Four motors in a robot's elbow need a removable cover that keeps out dust and spray and continues the housing's rounded outline. The joint is a flat face at 45° to the elbow axis, with a 1 mm gasket and M6 threads at (u, v) = (−192, 266), (−192, 156), (−188, 60), (−188, −84), (−70, 298), (70, 302), (134, 240), (154, 120), (82, −50) and (−30, −110) mm, where v is the height above the elbow axis and u runs across, with the elbow axis meeting the face at u −71. The elbow motor's far corner stands 112 mm off that face at u −91 and wants 25 mm free behind the middle of its end, another motor reaches 53 mm off at u −49, v 124 to 204; nothing but handling loads the cover, every kilogram burdens the shoulder, and 300 are made a year.

The shape is a rounded shell with two lobes, one over the elbow motor and one over the smaller motors. At 300 a year a sand casting gives that shape without press tools. Aluminium A356 keeps it light, and since it carries no load the walls are 5 mm.

It is cast standing on its rim over a core. Only the rim is machined: milled flat for the gasket, then drilled with ten 6.6 mm holes from the same side. Paint finishes it.

At each screw the rim is a 12 mm thick seat. A scallop of 11.5 mm radius opens outward above it, so that the screw head and its key go in from outside and the holes stay out of the sealed room. The wall follows each scallop 5 mm behind it.

The outside slopes in above the rim, which alone would leave four seats short. At (134, 240) the seat would end 0.2 mm from the screw's axis, and at (−192, 266), (−192, 156) and (82, −50) about 3 mm from it, while the head needs 5 mm all round. Each of these four therefore has a boss of 14 mm diameter round its hole, cast up to the seat's full 12 mm. The bosses stand up to 5 mm out of the rounded outline, but not past the edge of the joint.

Behind the middle of the elbow motor 33 mm stays free to the end wall, more than the 25 asked. The diagonal joint opens the motors from two sides at once when the cover is off.

CAD program (FreeCAD, mm):

```python
"""Elbow cover, drawn in its place on the elbow: the origin lies on the elbow axis, which is y, and z is up. The brief's u and v lie on SPLIT."""

import math
import FreeCAD as App
import Part
from FreeCAD import Vector

Z = Vector(0, 0, 1)
CLEAR = {3: 3.4, 4: 4.5, 5: 5.5, 6: 6.6, 8: 9, 10: 11, 12: 13.5, 16: 18.5}
UPPER_LOBE = [(-197, [(-135, 132), (-135, 284), (0, 286, 300), (112, 279, 38), (148, 172, 60), (147, 88, 8), (130, 64, 6), (-60, 100)]),
              (-167, [(-135, 110), (-135, 308), (0, 311, 300), (131, 304, 45), (173, 177, 60), (172, 86, 8), (142, 56, 6), (-60, 80)]),
              (77, [(-135, 110), (-135, 318), (0, 321, 300), (131, 312, 45), (174, 180, 60), (173, 86, 8), (142, 54, 6), (-60, 78)]),
              (102, [(-135, 112), (-135, 296), (0, 298, 300), (114, 289, 38), (151, 176, 60), (150, 92, 8), (130, 70, 6), (-60, 90)])]
LOWER_LOBE = [(-231, [(-48, -102, 14), (-48, 110, 10), (112, 58, 22), (125, 26, 30), (105, -72, 28), (10, -94, 150)]),
              (-193, [(-96, -120, 20), (-96, 142, 10), (136, 66, 14), (144, 40, 20), (106, -94, 28), (10, -114, 150)]),
              (-166, [(-135, -126, 32), (-135, 152, 10), (139, 68, 14), (146, 42, 20), (101, -101, 28), (10, -121, 150)]),
              (40, [(-135, -138, 32), (-135, 152, 10), (142, 68, 14), (150, 42, 20), (101, -109, 28), (10, -131, 150)])]
COVER_WALL = 5
SPLIT = App.Placement(Vector(50, -50, 0), App.Rotation(Vector(1, 1, 0), Z, Vector(1, -1, 0)))  # the cover parts on a diagonal
COVER_SCREWS = [(-192, 266, 180), (-192, 156, 180), (-188, 60, 180), (-188, -84, 180), (-70, 298, 90), (70, 302, 90), (134, 240, 15), (154, 120, 0), (82, -50, 325),
                (-30, -110, 275)]  # on the split, each with the way its scallop opens
COVER_FLANGE, COVER_SCALLOP, GASKET = 12, 11.5, 1
SHORT_SEATS, SEAT_BOSS = (0, 1, 6, 8), 14  # at these screws the outside slopes in under the head, so each has a boss of that diameter


def outline(corners, at):
    """A closed wire through corners (u, v), rounded where one is given as (u, v, radius)."""
    spots, ends, edges = [Vector(c[0], c[1], 0) for c in corners], [], []
    for k, (corner, spot) in enumerate(zip(corners, spots)):
        if len(corner) == 2:
            ends.append([spot])
            continue
        back, on = (spots[k - 1] - spot).normalize(), (spots[(k + 1) % len(spots)] - spot).normalize()
        half = back.getAngle(on) / 2
        leg = corner[2] / math.tan(half)
        ends.append([spot + back * leg, spot + (back + on).normalize() * (corner[2] * (1 / math.sin(half) - 1)), spot + on * leg])
    for this, following in zip(ends, ends[1:] + ends[:1]):
        if len(this) == 3:
            edges.append(Part.Arc(*this).toShape())
        if (following[0] - this[-1]).Length > 1e-6:
            edges.append(Part.LineSegment(this[-1], following[0]).toShape())
    wire = Part.Wire(edges)
    wire.Placement = at
    return wire


def inset(corners, by):
    """The corners of an outline moved inward."""
    spots = [Vector(c[0], c[1], 0) for c in corners]
    sense = math.copysign(1, sum(a.cross(b).z for a, b in zip(spots, spots[1:] + spots[:1])))
    inward = [Z.cross(b - a).normalize() * sense for a, b in zip(spots, spots[1:] + spots[:1])]
    moved = [spot + (inward[k - 1] + inward[k]) * (by / (1 + inward[k - 1].dot(inward[k]))) for k, spot in enumerate(spots)]
    return [(spot.x, spot.y, *(max(r - by, 2) for r in corner[2:])) for spot, corner in zip(moved, corners)]


def oblong(width, height, radius, centre=(0, 0)):
    return [(centre[0] + u * width / 2, centre[1] + v * height / 2, radius) for u, v in ((-1, -1), (1, -1), (1, 1), (-1, 1))]


def side(y):
    """The plane for outlines (x, z) at that y; it looks along -y."""
    return App.Placement(Vector(0, y, 0), App.Rotation(Vector(1, 0, 0), 90))


def lofted(sections):
    return Part.makeLoft([outline(corners, at) for corners, at in sections], True, True)


def lobe(rows, wall=0):
    """One lobe of the elbow, or with a wall the room in it."""
    steps = [(wall, 0.5 * wall), (0.4 * wall, wall), (0, wall), (-wall, 0.6 * wall if rows is UPPER_LOBE else wall)]
    return lofted([(inset(corners, by), side(y + step)) for (y, corners), (step, by) in zip(rows, steps)])


def beyond(height):
    """All the room on the cover's side of the split, from that height up."""
    return Part.makeBox(600, 700, 400, Vector(-300, -250, height)).transformed(SPLIT.toMatrix())


def at_screws(shape, screws, turn=0):
    """Copies of a shape at the screws, its x along the way the scallop opens."""
    places = [SPLIT * App.Placement(Vector(u, v, 0), App.Rotation(Z, angle + turn)) for u, v, angle in screws]
    return [shape.transformed(place.toMatrix()) for place in places]


def screw_wells(radius, floor):
    corners = oblong(40, 2 * radius, radius - 0.5, (20 - radius, 0))
    well = lofted([(corners, App.Placement(Vector(0, 0, floor), App.Rotation())),
                   (inset(corners, -5), App.Placement(Vector(0, 0, floor + 240), App.Rotation()))])
    return at_screws(well, COVER_SCREWS)


def elbow_cover_skin():
    skin = lobe(UPPER_LOBE).fuse(lobe(LOWER_LOBE)).removeSplitter()
    skin = skin.common(beyond(GASKET))
    r, high = SEAT_BOSS / 2, 2 * COVER_FLANGE  # the bosses have draft, and the scallops cut them level with the seats
    boss = Part.makeCone(r + 1, r - 1, high, Vector(0, 0, GASKET), Z)
    # turned so that the seam of each cone lies inside the wall
    skin = skin.fuse(at_screws(boss, [COVER_SCREWS[k] for k in SHORT_SEATS], 180)).removeSplitter()
    return skin.cut(screw_wells(COVER_SCALLOP, GASKET + COVER_FLANGE)).removeSplitter()


def elbow_cover_core():
    core = lobe(UPPER_LOBE, COVER_WALL).fuse(lobe(LOWER_LOBE, COVER_WALL)).removeSplitter()
    passage = Part.Face(outline(oblong(70, 22, 4, (95, 68)), side(-160))).extrude(Vector(0, -30, 0))
    core = core.fuse(passage).removeSplitter()
    core = core.common(beyond(-8))
    return core.cut(screw_wells(COVER_SCALLOP + 4.5, -10)).removeSplitter()


def make_elbow_cover():
    cover = elbow_cover_skin().cut(elbow_cover_core())
    screw_hole = Part.makeCylinder(CLEAR[6] / 2, COVER_FLANGE + 2, Vector(0, 0, GASKET - 1), Z)
    return cover.cut(at_screws(screw_hole, COVER_SCREWS)).removeSplitter()


result = make_elbow_cover()
Part.show(result)
```
